This axle carries the two undriven wheels of a 125 kg rail cart and turns with them at up to 180 rpm. All positions are from its middle.

Flange bearings of 20 bore sit on the hull's sides; their middles are at about ±208 and their inner rings end at ±222. The wheels have 20 bores from ±248 to ±308 and 6 × 6 × 50 keys centred at ±277. A washer and an M8 screw in the axle's end hold each wheel. A pulse wheel for distance needs a 6 × 6 × 20 key at +179. A loose roller of 20.6 bore turns between -143 and +143.

With a worker leaning on the handle, each wheel carries 570 N, which can act as far out as ±283. Expect spray and daily washing. Yearly need: 150.

The load turns round the shaft with every revolution, so bending at the bearing sets the size: 570 N × 75 mm = 43 N m, which is 55 MPa on a 20 mm shaft. C45 bright bar carries that comfortably, and the bearings' bore is kept as one diameter from end to end. With no shoulders, the bar only has to be sawn to 616, faced, tapped, keyseated and centreless ground to 19.95, so that bearings and wheels slide on.

The ends finish level with the wheels' seats at ±308 and are tapped M8, 17 deep. The three keyseats lie in one line, so they can be milled without turning the bar, and each is 3.5 deep. The wheel keyseats start at 252, outside the bearings, where the bending moment has already fallen by more than half. The pulse wheel's keyseat lies in the full moment: about 640 mm³ of section is left there, or 67 MPa, and even doubled for the notch C45 carries that. Zinc plating protects the steel.

The model, in FreeCAD:

```python
"""Idle axle."""

import FreeCAD as App
import Part
from FreeCAD import Vector

X = Vector(1, 0, 0)
Z = Vector(0, 0, 1)
SIDES = (-1, 1)
KEY_W = 6
KEY_SEAT = 6.5
SHAFT_FIT = 19.95
WHEEL_L = 66
WHEEL_X = 248
WHEEL_RECESS = 6
END_TAP = 17
WHEEL_KEY_L, WHEEL_KEY_X, HUB_KEY_L = 50, 277, 20
AXLE_HALF = WHEEL_X + WHEEL_L - WHEEL_RECESS
HUB_KEY_AT = 11  # middle of the pulse wheel's key, from TARGET_X
TARGET_X = 168


def keyseat(middle, length):
    """The round-ended cutter of one keyseat, by its middle along z and its overall length."""
    r = KEY_W / 2
    low = middle - length / 2 + r
    high = middle + length / 2 - r
    a = Vector(KEY_SEAT, -r, low)
    b = Vector(KEY_SEAT, -r, high)
    c = Vector(KEY_SEAT, r, high)
    d = Vector(KEY_SEAT, r, low)
    outline = Part.Wire([
        Part.LineSegment(a, b).toShape(),
        Part.Arc(b, Vector(KEY_SEAT, 0, high + r), c).toShape(),
        Part.LineSegment(c, d).toShape(),
        Part.Arc(d, Vector(KEY_SEAT, 0, low - r), a).toShape(),
    ])
    return Part.Face(outline).extrude(X * KEY_W)


WHEEL_KEYS = [(s * WHEEL_KEY_X, WHEEL_KEY_L) for s in SIDES]  # keyseats: middle along z, length
IDLE_KEYS = WHEEL_KEYS + [(TARGET_X + HUB_KEY_AT, HUB_KEY_L)]
half = AXLE_HALF
keys = IDLE_KEYS

shaft = Part.makeCylinder(SHAFT_FIT / 2, 2 * half, Vector(0, 0, -half))
shaft = shaft.makeChamfer(1, [e for e in shaft.Edges if isinstance(e.Curve, Part.Circle)])
for middle, length in keys:
    shaft = shaft.cut(keyseat(middle, length))
for s in SIDES:
    shaft = shaft.cut(Part.makeCylinder(8 / 2, END_TAP, Vector(0, 0, s * half), Z * -s))

result = shaft
Part.show(result)
```
